A pump rotor stands out in front of a dispenser's housing. This cover slides forward over its top before the pump may run, and back inside for changing tubes. 500 a year.

Datum: midway between the two guide rods, at their height, and the housing's front face; cover pushed in.
- Travel 100 mm. The rotor reaches 106 mm in front of the housing.
- It is screwed onto a slider 62 mm wide, top 4.5 mm above the rods, from 105.5 to 139.5 mm inside: M3, 10 mm either side, at 122.5 mm. The slider's lug sticks out at the right from 129.5 mm.
- The housing's opening reaches 34.6 mm either side and 6.5 mm up.
- The 2 mm wall that holds the rods' front ends stands 3.5 mm inside, and the cover slides over it. It reaches 31.5 mm either side and 3.7 mm up; beyond that, under the cover's sides, it reaches up to 16 mm below the rods at the left and 5.5 below at the right.
- The pump plates' tops lie 6 mm below the rods. From 13.5 mm left they slope down to 21 mm below at 40.5 left.
- A handle 65 mm wide with M3 threads 12 left and 18 right, 1 below, pulled with about 10 N.
- An earth lead with an M4 ring at the left side, 120 mm inside, 8.5 below.

A long, shallow hood held only at its rear end wants folded edges. I laser-cut it from 1 mm DC01 and bend it, which needs no tool at this volume, then powder coat it. A 12 mm circle round the earth stud's hole is masked on both faces, so that the stud and the lead's ring meet bare steel; on paint the cover might not be earthed.

It is 67 mm wide and its top is 5.5 mm above the rods, about 1 mm inside the housing's opening all round. The front panel stands 11.5 mm ahead of the housing, so 100 mm of travel takes it to 111.5, past the rotor.

The right skirt ends 4.5 mm below the rods, 1.5 above the pump plates. The left one can go down to 15 mm because the plates slope away there, and the front panel follows the same slope. The deeper skirt also gives room for the earth stud's 4 mm hole. Both skirts stop 1 mm short of the slider's lug, while the top runs on over the slider. The skirts start 3 mm behind the front, which keeps the bends apart.

The part in build123d (millimetres):

```python
"""Rotor cover.

The origin is midway between the guide rods, at their height, on the front panel's outer face: 11.5 mm ahead of the housing's front face.
x points right, y into the housing and z up.
"""

from build123d import *

PLATE = 2
WALL_Y = 3.5  # front of the wall that holds the guide rods, from the housing's front face
HOOD_Y = -11.5
HOOD_W = 67
HOOD_T = 1
HOOD_TRAVEL = 100
HANDLE_SCREWS = [(-12, -1), (18, -1)]
SLIDER_L = 34
SLIDER_H = 9
LUG = 10
SLIDER_SCREWS = (-10, 10)
ROD_Y = WALL_Y + PLATE
ROD_L = HOOD_TRAVEL + SLIDER_L
SLIDER_Y = ROD_Y + ROD_L - SLIDER_L / 2
HOOD_EARTH = (120, -8.5)
UP = (0, 0, 1)
LEFT = (-1, 0, 0)
FORE = (0, -1, 0)
BELOW = (Align.CENTER, Align.CENTER, Align.MAX)
CUT = Mode.SUBTRACT


def at(point, axis=UP, x=None):
    return Location(Plane(origin=point, z_dir=axis, x_dir=x))


def holes(places, d, depth):
    with Locations(*places):
        Cylinder(d / 2, depth, align=BELOW, mode=CUT)


def bent(corners, t):
    """The section of a sheet, t thick and bent to an inside radius of t; its outer corners run anticlockwise."""
    with BuildSketch(mode=Mode.PRIVATE) as section:
        with BuildLine():
            Polyline(*corners)
            offset(amount=t, side=Side.LEFT, kind=Kind.INTERSECTION)
        make_face()
        for corner in corners[1:-1]:
            outer, inner = section.vertices().sort_by_distance(corner)[:2]
            fillet(outer, 2 * t)
            fillet(section.vertices().sort_by_distance(inner)[0], t)
    return section.sketch


half, top, bend = HOOD_W / 2, SLIDER_H / 2 + HOOD_T, 2 * HOOD_T
skirt_end = SLIDER_Y + SLIDER_L / 2 - LUG - 1 - HOOD_Y
with BuildPart() as hood:
    with BuildSketch(Plane.XZ.offset(-bend - 1)):
        add(bent([(half, -SLIDER_H / 2), (half, top), (-half, top), (-half, -15)], HOOD_T))
    extrude(amount=bend + 1 - skirt_end)
    with BuildSketch(Plane.YZ):
        add(bent([(skirt_end + 7, top), (0, top), (0, -SLIDER_H / 2)], HOOD_T))
    extrude(amount=half - bend, both=True)
    with BuildSketch(Plane.XZ):  # follows the slope of the pump plates
        Polygon((bend - half, -14.5), (-14, -SLIDER_H / 2), (bend - half, -SLIDER_H / 2), align=None)
    extrude(amount=-HOOD_T)
    holes([at((x, 0, z), FORE) for x, z in HANDLE_SCREWS], 3.4, HOOD_T)
    holes([(x, SLIDER_Y - HOOD_Y, top) for x in SLIDER_SCREWS], 3.4, HOOD_T)
    holes([at((-half, HOOD_EARTH[0] - HOOD_Y, HOOD_EARTH[1]), LEFT)], 4, HOOD_T)

result = hood.part
```
